- Guides a drawer's rear corner along a nylon track, and holds it when the drawer tips open.
- Seat: a 4.5 mm hole through a steel bar 5 mm thick. The pin goes in from the outer face and must not come loose or turn.
- Track: 6.6 mm high on the straight and 6.4 mm wide in its curved end. Its opening is 0.7 mm from the bar's outer face, its floor 5 mm from it.
- The drawer may shift sideways until the pin touches the track's floor.
- Load: 700 N across the pin with the drawer hanging; light sliding otherwise, over 310 mm.
- Indoor air, no lubrication in service.
- 8,000 a year.

A 6 mm head runs in the track with 0.6 mm of play on the straight and 0.4 mm in the curve. It is 4.5 mm long, which leaves 0.5 mm to the track's floor, and its outer edge is rounded by 0.8 mm so that it doesn't scrape the nylon.

The shank is 4.5 mm, with a knurl standing 0.04 mm proud all round that bites into the hole. The step to the head seats on the bar and sets the depth. A square end would be 4.58 mm across the knurl, 0.08 mm more than the hole, and nothing would centre it when the press comes down. So the shank's end has a chamfer of 0.3 mm at 45°, which brings its tip to 3.98 mm and lets it drop into the hole before the knurl bites.

The weak section is the shank at the bar's face. With the drawer shifted fully aside, the load acts about 2.45 mm out: 700 x 2.45 / 8.95 = 190 MPa in bending. Bolt steel 23MnB4 takes that, and it is made for cold heading, which forms head and shank from wire in one blow. Zinc plating protects the pin.

The model, in CadQuery:

```python
"""Pivot pin."""

import cadquery as cq

PIN_D, PIN_HEAD, PIN_EDGE, SHANK_D, KNURL = 6, 4.5, 0.8, 4.5, 0.04
ARM_W = 5
LEAD = 0.3  # chamfer that centres the shank in the arm's hole

# Its knurled shank is pressed in from outside, until the head seats on the arm
pin = (
    cq.Workplane("XY")
    .circle(PIN_D / 2)
    .extrude(PIN_HEAD)
    .faces(">Z")
    .edges()
    .fillet(PIN_EDGE)
    .faces("<Z")
    .workplane()
    .circle(SHANK_D / 2 + KNURL)
    .extrude(ARM_W)
    .faces("<Z")
    .edges()
    .chamfer(LEAD)
)

result = pin
```
